Two sheet-metal arms of a spring clamp hinge on this pin, which also passes through the clamp's coil spring. Measured along the pin from the outer face of the first ear:

- Ears, each 1.0 mm thick with a 5.0 mm hole, lie at 0 to 1.0, 1.3 to 2.3, 24.3 to 25.3 and 25.6 to 26.6 mm.
- The outermost two belong to one arm and the inner two to the other. The arms turn 50.6° against each other and must stay free.
- The spring's bore is never under 16 mm.
- Up to 200 N passes from one arm to the other, half at each end.
- The pin must not come out or loosen in 10,000 openings, in damp air and without oil.
- Both ends can be reached at assembly, which should take one quick operation.
- Yearly need: 500,000.

Strength hardly matters here: 100 N on a 4.8 mm shank in a 1 mm ear is a bearing pressure of 21 MPa. What matters is closing the pin without locking the hinge. Upsetting a solid rivet would swell its shank in the holes, so I make the tail hollow and roll it outward.

The bore is 3.6 mm wide and reaches 1.5 mm in from the last ear's outer face. The joint between the last two ears therefore shears a tube of 7.9 mm², at only 13 MPa.

The rolled tail is 7.2 mm across, 1.1 mm past the hole all round, and is rolled only until it touches. On the other side a flat head, 10.5 mm wide and 1.5 mm thick, bears on the ear. The shank has 0.2 mm of play in the holes before plating.

Cold-heading steel C10C is soft enough to head and to roll without splitting. The rivet is headed from wire and zinc plated before assembly.

The model, in FreeCAD:

```python
"""Rivet."""

import math

import FreeCAD as App
import Part
from FreeCAD import Vector

SHEET = 1.0
WIDTH = 24.0  # across the inner arm's ears
EAR_PLAY = 0.3  # each side
OUTER_W = WIDTH + 2 * (SHEET + EAR_PLAY)  # the outer arm swells to this across its ears
HEAD_D, HEAD_H, HEAD_R = 10.5, 1.5, 0.4
SHANK, BORE, BORE_DEPTH = 4.8, 3.6, 1.5
NECK_R, CURL_R = 0.2, 0.9  # under the head, and the rolled tail

end, floor = -OUTER_W, BORE_DEPTH - OUTER_W
curl_x = BORE / 2 + CURL_R
curl_inner = CURL_R - (SHANK - BORE) / 2


def line(r1, z1, r2, z2):
    return Part.makeLine(Vector(r1, 0, z1), Vector(r2, 0, z2))


def arc(r, z, radius, start, stop):
    """Arc about (r, z) between two angles in degrees, from +r towards +z."""
    points = []
    for angle in (start, (start + stop) / 2, stop):
        a = math.radians(angle)
        points.append(Vector(r + radius * math.cos(a), 0, z + radius * math.sin(a)))
    return Part.Arc(*points).toShape()


# Half section (r, z); the head bears on z = 0.
profile = Part.Wire([
    line(0, HEAD_H, HEAD_D / 2 - HEAD_R, HEAD_H),
    arc(HEAD_D / 2 - HEAD_R, HEAD_H - HEAD_R, HEAD_R, 90, 0),
    line(HEAD_D / 2, HEAD_H - HEAD_R, HEAD_D / 2, NECK_R),
    arc(HEAD_D / 2 - NECK_R, NECK_R, NECK_R, 0, -90),
    line(HEAD_D / 2 - NECK_R, 0, SHANK / 2 + NECK_R, 0),
    arc(SHANK / 2 + NECK_R, -NECK_R, NECK_R, 90, 180),
    line(SHANK / 2, -NECK_R, SHANK / 2, end),
    arc(curl_x, end, curl_inner, 180, 360),
    line(curl_x + curl_inner, end, curl_x + CURL_R, end),
    arc(curl_x, end, CURL_R, 0, -180),
    line(BORE / 2, end, BORE / 2, floor),
    line(BORE / 2, floor, 0, floor + BORE / 4),
    line(0, floor + BORE / 4, 0, HEAD_H),
])
result = Part.Face(profile).revolve(Vector(0, 0, 0), Vector(0, 0, 1), 360)
Part.show(result)
```
